Datum: x from the machine's centre plane, z from the floor, y back from the swivel axis.

- Closes the rear of a base that holds a 350 W power supply, and carries the mains inlet. Air must pass.
- Base covers end at y 370. Their outline is 274 mm either side at z 115, 269.7 at z 197, with top corners of 22 mm radius.
- Two 50 mm square posts at x ±143 have M5 threads at z 148 and 180; the thread heads stand out to y 371.
- The covers' top has a notch from y 315 to the rear, which must be closed between the posts, round a 36 mm upright tube at x 0, y 345.
- Snap-in C14 inlet for 2 mm sheet: cut-out 47.5 × 27.5 mm.
- It must be earthed.
- Load: 100 N on the plug.
- 600 a year.

The inlet's snaps want 2 mm sheet, and a metal panel can be earthed, so this is 2 mm S235, laser-cut, bent and powder coated. The outline follows the covers from z 115 to 197.

The notch in the covers would need a second piece. Instead, two ears at the panel's top bend forward by 57 mm and end 1 mm short of the notch's front edge. Each is 93 mm wide. They leave 40 mm between them for the 36 mm tube, and 5 mm to each post. Their tops lie flush with the covers at z 197.

Four 5.5 mm holes take the post screws. The inlet sits at x 58, z 165, between tube and post, and a 5 mm hole beside it takes a pressed earth stud. The stud goes in before the powder coat; its thread and a 12 mm circle round it on the inner face are masked, so that the earth lug lies on bare steel. Fifteen vents of 36 × 5 mm, in three groups, give about 2,600 mm² of opening. The stud's hole is drilled; the other openings come from the laser cut.

CAD program (build123d, mm):

```python
"""Rear panel. Two ears, bent forward, close the covers' notch between the posts and the tube.

It is drawn lying on its outer face: x is as in the brief, y is the height above the floor, and z runs forward from the brief's y 373."""

import math
from build123d import *

CLEAR = {3: 3.4, 4: 4.5, 5: 5.5, 6: 6.6, 8: 9, 10: 11}  # clearance holes, by thread
WALL, DRAFT = 3, 3  # formed ABS covers


def sin(angle):
    return math.sin(math.radians(angle))


def tan(angle):
    return math.tan(math.radians(angle))


def grid(xs, ys, about=(0, 0)):
    return [(about[0] + x, about[1] + y) for x in xs for y in ys]


def both(v):
    return v, -v


DECK_Z = 128
DECK_T = 5
DECK_TOP = DECK_Z + DECK_T
MAST_X = 143
MAST_Y = 345
MAST_W = 50
REAR = MAST_Y + MAST_W / 2
RAIL_H = 60
RAIL_TOP = DECK_TOP + RAIL_H
RIVET_NUT_HEAD = 1
SKIRT_Z = 115
COVER_TOP = RAIL_TOP + RIVET_NUT_HEAD + WALL
SHOULDER = 22
COVER_ROWS = [(-345, 218), (-280, 240), (-90, 262), (130, 274), (290, 274), (385, 274)]  # y, half width at the skirt's edge
COVER_GAP = 5
PANEL_T, PANEL_SCREWS_Z, INLET_AT, INLET_CUT = 2, (148, 180), (58, 165), (47.5, 27.5)  # IEC 60320 C14 inlet
PANEL_Y, PANEL_EARTH = REAR + RIVET_NUT_HEAD + PANEL_T, (100, 185)
LIFT_TUBE = 36


def outline(corners):
    """The face within corners (x, y) or (x, y, radius)."""
    spans, edges = [], []
    for a, b, c in zip(corners[-1:] + corners[:-1], corners, corners[1:] + corners[:1]):
        p = Vector(*b[:2])
        u, v = (Vector(*a[:2]) - p).normalized(), (Vector(*c[:2]) - p).normalized()
        r, half = (b[2] if len(b) > 2 else 0), u.get_angle(v) / 2
        spans.append((p + u * (r / tan(half)), p + (u + v).normalized() * (r / sin(half) - r), p + v * (r / tan(half))) if r else (p,))
    for span, after in zip(spans, spans[1:] + spans[:1]):
        if len(span) == 3:
            edges.append(Edge.make_three_point_arc(*span))
        if (after[0] - span[-1]).length > 1e-4:
            edges.append(Edge.make_line(span[-1], after[0]))
    return Face(Wire(edges))


def symmetric(half):
    """Corners of the right half, going up, and their mirror images."""
    return half + [(-c[0], *c[1:]) for c in reversed(half)]


def inset(corners, by, closed=True):
    """The parallel on the left of the corners: inside, where they run anticlockwise."""
    points, out = [Vector(*c[:2]) for c in corners], []
    for k, p in enumerate(points):
        u, v = (p - points[k - 1]).normalized(), (points[(k + 1) % len(points)] - p).normalized()
        if not closed:
            u, v = (v, v) if k == 0 else (u, u) if k == len(points) - 1 else (u, v)
        q = p + Vector(-u.Y - v.Y, u.X + v.X) * (by / (1 + u.dot(v)))
        out.append((q.X, q.Y, *[r - by * math.copysign(1, u.cross(v).Z) for r in corners[k][2:]]))
    return out


def folded(corners, t):
    """The section of a sheet, t thick on the left of the corners. Bends have an inside radius of t, unless the corner gives its own."""
    face = [corners[0]]
    for a, b, c in zip(corners, corners[1:], corners[2:]):
        left = (b[0] - a[0]) * (c[1] - b[1]) > (b[1] - a[1]) * (c[0] - b[0])
        face.append(b if len(b) > 2 else (*b, 2 * t if left else t))
    face.append(corners[-1])
    return outline(face + inset(face, t, closed=False)[::-1])


def punch(d, points):
    """Round holes in the open sketch."""
    with Locations(*points):
        Circle(d / 2, mode=Mode.SUBTRACT)


COVER_NOTCH = REAR - MAST_W - COVER_GAP

half, t, bend = COVER_ROWS[-1][1], PANEL_T, COVER_TOP - 2 * PANEL_T
inner, outer = LIFT_TUBE / 2 + 2, MAST_X - MAST_W / 2 - COVER_GAP
with BuildPart() as panel:
    with BuildSketch():
        add(outline(symmetric([(half, SKIRT_Z, 3), (half - (COVER_TOP - SKIRT_Z) * tan(DRAFT), COVER_TOP, SHOULDER)])))
        punch(CLEAR[5], grid(both(MAST_X), PANEL_SCREWS_Z))
        punch(5, [PANEL_EARTH])
        with Locations(INLET_AT):
            RectangleRounded(*INLET_CUT, 1, mode=Mode.SUBTRACT)
        with Locations((-65, INLET_AT[1]), (205, INLET_AT[1]), (-205, INLET_AT[1])), GridLocations(12, 0, 5, 1):
            SlotOverall(36, 5, rotation=90, mode=Mode.SUBTRACT)  # vents
        with Locations((0, bend - t)):
            Rectangle(2 * (outer + 2 * t), 4 * t, align=(Align.CENTER, Align.MIN), mode=Mode.SUBTRACT)
    extrude(amount=t)
    for x in (inner, -outer):
        extrude(Plane.YZ.offset(x) * folded([(bend - t, 0), (COVER_TOP, 0), (COVER_TOP, PANEL_Y - COVER_NOTCH - 1)], t), outer - inner, dir=(1, 0, 0))

result = panel.part
```
